- Locks the outer ring of a motor's fixed ball bearing in its pocket, so that the shaft cannot shift lengthways.
- Bearing: 15 x 35 x 11. Its outer ring stands 0.2 mm proud of the hub round it; its inner ring, 21.4 mm across, turns.
- Hub: three M3 threads on a 43 mm circle, 120° apart, 8 mm deep.
- A 20 mm shaft turns through the middle.
- Live motor leads pass 35 mm or more from the axis.
- Pull on the shaft toward this part: 120 N.
- Inside a closed motor, up to about 120 °C. Yearly need: 20,000.

A flat ring does this job, pierced and blanked in one stroke from 3 mm S355 and zinc-plated.

The 30 mm bore overlaps the 35 mm outer ring by 2.5 mm all round and stays 4.3 mm clear of the turning inner ring. The plate touches only the bearing, since 0.2 mm remains to the hub. The screws' force therefore clamps the ring.

The outside is 56 mm, which puts the 3.4 mm screw holes midway across the ring. They have 4.8 mm of steel on both sides, more than the sheet's thickness, so the holes pierce cleanly. It also leaves at least 7 mm to the leads.

Three screws share 120 N, 40 N each. The 3 mm is there for stiffness, so that the plate also presses between the screws.

The part in CadQuery (millimetres):

```python
"""Bearing retainer. Clamps the fixed bearing's outer ring against the lip at the bottom of its pocket."""

import math

import cadquery as cq

CLEARANCE = {2.5: 2.9, 3: 3.4, 4: 4.5}
RETAINER_D = 56
RETAINER_T = 3
RETAINER_HOLES = 43
LIP_D = 30
PASSAGE_ANGLE = 78


def polar(radius, angle):
    return (radius * math.cos(math.radians(angle)), radius * math.sin(math.radians(angle)))


RETAINER_SCREWS = [polar(RETAINER_HOLES / 2, PASSAGE_ANGLE - 30 + 120 * k) for k in range(3)]


def ring(outside, bore, height):
    return cq.Workplane("XY").circle(outside / 2).circle(bore / 2).extrude(height)


plate = ring(RETAINER_D, LIP_D, RETAINER_T).cut(
    cq.Workplane("XY").pushPoints(RETAINER_SCREWS).circle(CLEARANCE[3] / 2).extrude(RETAINER_T)
)

result = plate
```
